The plate bed of our cutting machine is a low welded frame. This note is about the members that run across it, three to a bed and 180 a year.

Each fits between two side members, whose inner faces are 2,290 mm apart. The sides are 80 mm high with their tops 190 mm above the floor, and all tops must be flush, since the plate lies on them. A lengthwise member of the same height butts against the middle of some cross members, but don't count on its help.

The worst load is half of a 1 t plate, 4.9 kN, spread along one cross member. Moderate sag is acceptable, because the plasma torch follows the plate's height and the operator sets the flame torch. Cutting heat and slag fall on the bed, and people handle plates over it by hand.

With the load spread over 2,290 mm and the ends taken as simply supported, the bending moment is 4,905 x 2,290 / 8 = 1.40 million N mm.

I choose rectangular tube 40 x 80 x 3 in S235, standing on edge. Its section modulus is about 13.1 cm³, so the stress is 107 MPa against a yield of 235. A 40 x 40 x 3 tube has about 5 cm³ and would yield. The sag comes to about 7 mm, which the plasma torch's height control can follow.

The tube needs a shield from the torches. With the plate straight on it, a cut that crosses a member also goes through its 3 mm top wall. At midspan that leaves about 7.6 cm³ and raises the stress to 185 MPa; a cut 13 mm deep takes it past yield. So I ask the bed's designer for a flat steel bar 40 x 20, lying flat along the top of every member, sides included, so that the plate still lies level. The bars are pieces of their own, only tacked on, and each is replaced before it is cut through. The plate then lies 210 mm above the floor, and the torches' lift has room for that. A cross member's bar weighs 14 kg, which takes the whole tube's stress from 107 to 110 MPa and leaves the sag at about 7 mm; I don't count on the bar's own strength.

The 80 mm height matches the sides, so one flat welding table brings all tops flush, and the tube's upright walls can be welded along the 68 mm that is flat on the sides. Above and below that, the sides' 6 mm corners round away from the tube's end; the weld fills the groove there and is ground flush on top. The piece is sawn square to 2,290 mm and has no holes. Both ends get a 0.3 mm edge break inside and out, because a sawn tube this long is carried by its ends. Paint follows after the bed is welded. The bars go on last and stay bare, with the paint ground off where they are tacked.

CAD program (build123d, mm):

```python
"""Bed cross member. Its length runs along z from one end; y is up, with 0 at mid-height, 150 above the floor."""

from build123d import *

EDGE_BREAK = 0.3  # on the cut edges of large pieces that a hand meets, taken off with a belt file before coating
BED_X = 1165
BED_W = 40
BED_H = 80
BED_WALL = 3


def break_edges(piece):
    """Chamfers the edges of a plate's two faces, or of a tube's two ends."""
    ends = piece.faces().filter_by(Axis.Z).sort_by(Axis.Z)
    chamfer(ends[0].edges() + ends[-1].edges(), EDGE_BREAK)


w = BED_W
h = BED_H
wall = BED_WALL
length = 2 * BED_X - BED_W
r = None
broken = True

r = r or 2 * wall
with BuildPart() as tube:
    with BuildSketch():
        RectangleRounded(w, h, r)
        RectangleRounded(w - 2 * wall, h - 2 * wall, r - wall, mode=Mode.SUBTRACT)
    extrude(amount=length)
    if broken:
        break_edges(tube)

result = tube.part
```
